A tracked base is tied down on a lorry by lashing rings, each rated at 4 t. The ring's keeper is welded to the outside of an 8 mm frame wall on a foot 44 mm long and 64 mm high, and this part supports the wall from the inside, centred behind that foot. Measured from the foot's centre, the wall stays flat up to 49 mm above; there the frame's bend begins. A recoil spring leaves 29 mm free beside the wall. The pull of 39 kN may come straight outward or along the wall. We need 400 a year.

A 39 kN pull on so small a foot would bend an 8 mm wall locally. I back it with a flat S355 plate, laser-cut and welded round its edge, which is the cheapest shape that helps.

It is 12 mm thick. Even if wall and plate bend separately, to the same curve, together they bear (8³ + 12³) / (12 × 8²) = 2.9 times the moment that the wall bears alone. It also leaves 17 mm to the spring.

The plate is 120 mm long and 96 mm high, so it reaches past the keeper's foot on all sides and doubles the edge through which the load enters the wall, from 216 to about 415 mm. Its top edge is 48 mm above the centre, 1 mm short of the bend, so it lies flat. The corners have a 10 mm radius, which lets the weld run round without a stop at a sharp point.

The model, in build123d:

```python
"""Keeper backing."""

from build123d import *

BACKING_L, BACKING_H, BACKING_T = 120, 96, 12  # inside the wall, behind each keeper


def oblong(x0, x1, y0, y1):
    return [(x0, y0), (x1, y0), (x1, y1), (x0, y1)]


outline = oblong(-BACKING_L / 2, BACKING_L / 2, -BACKING_H / 2, BACKING_H / 2)
thickness = BACKING_T
holes = ()
radius = 10

with BuildPart() as part:
    with BuildSketch() as sketch:
        Polygon(*outline, align=None)
        if radius:
            fillet(sketch.vertices(), radius)
        for x, y, d in holes:
            with Locations((x, y)):
                Circle(d / 2, mode=Mode.SUBTRACT)
    extrude(sketch.sketch, amount=thickness, dir=(0, 0, 1))

result = part.part
```
